Halfway up a robot's upper arm the cable bundle must be held fast, so that the free loops above and below it do not pull on each other.

- The bundle lies in a slit rubber liner, 24.4 mm outside when free and 20 mm long.
- The liner rests on a flat steel strap, 15 mm wide, that crosses under the bundle.
- The strap has two M4 threads, 17.5 mm to each side of the bundle's centre line. Their cap screws have heads 7 mm across.
- The held liner should be squeezed slightly and must not turn or slide.
- The loops tug with up to 20 N.
- The part comes off whenever the harness is changed, with one hex key, and a hand passes close to its edges.

One per robot, 400 robots a year.

A strip bent over the liner and screwed down on both sides holds it all round against the strap. It is 12 mm wide, so the liner's ends stand out beyond it and the bundle touches only rubber.

Inside it measures 24 mm, 0.4 mm less than the free liner, and that squeeze is the grip. Steel 1 mm thick is stiff enough for 20 N and bends tightly.

Thickness also matters at the feet. With 1 mm sheet and a 1 mm bend radius, the flat begins 14 mm from the centre line. A 7 mm head at 17.5 mm reaches exactly there, so it sits flat and clears the bend. Thicker sheet would push the bend under the head.

The blank is laser cut in DC01 with two 4.5 mm holes and formed over a mandrel, 45 mm long over the feet. Its ends are rounded. Tumbling and blackening finish it.

The part in OpenSCAD (millimetres):

```openscad
// Cable saddle.

$fn = 96;
eps = 0.01;

CLEAR_M4 = 4.5;
SADDLE_AT = [[-17.5, 0], [17.5, 0]];
SADDLE = [45, 12, 1];
SADDLE_D = 24;

length = SADDLE[0];
w = SADDLE[1];
t = SADDLE[2];
r = SADDLE_D / 2;
foot = length / 2 - r - 2 * t;
leg = r - 2 * t;
corner = 2;

bend_x = length / 2 - foot;  // axis of the bend between foot and leg
bend_z = 2 * t;
arch_z = bend_z + leg;
height = arch_z + r + t;

function arc(centre, radius, from, to) =
    let (n = ceil($fn * abs(to - from) / 360))
    [for (i = [0:n])
        let (a = from + (to - from) * i / n)
        centre + radius * [cos(a), sin(a)]];

// The bent strip, seen from the side.
module saddle_profile() {
    polygon(concat(
        // upper skin, left to right
        [[-length / 2, t]],
        arc([-bend_x, bend_z], t, -90, 0),
        arc([0, arch_z], r + t, 180, 0),
        arc([bend_x, bend_z], t, 180, 270),
        [[length / 2, t]],
        // lower skin, right to left
        [[length / 2, 0]],
        arc([bend_x, bend_z], 2 * t, 270, 180),
        arc([0, arch_z], r, 0, 180),
        arc([-bend_x, bend_z], 2 * t, 0, -90),
        [[-length / 2, 0]]
    ));
}

// The strip from above, with the corners of its feet rounded.
module saddle_outline() {
    offset(r = corner)
        square([length - 2 * corner, w - 2 * corner], center = true);
}

module saddle_sheet() {
    intersection() {
        rotate([90, 0, 0])
            linear_extrude(height = w, center = true)
                saddle_profile();
        translate([0, 0, -eps])
            linear_extrude(height = height + 2 * eps)
                saddle_outline();
    }
}

difference() {
    saddle_sheet();
    for (p = SADDLE_AT)
        translate([p[0], p[1], -eps])
            cylinder(d = CLEAR_M4, h = t + 2 * eps);
}
```
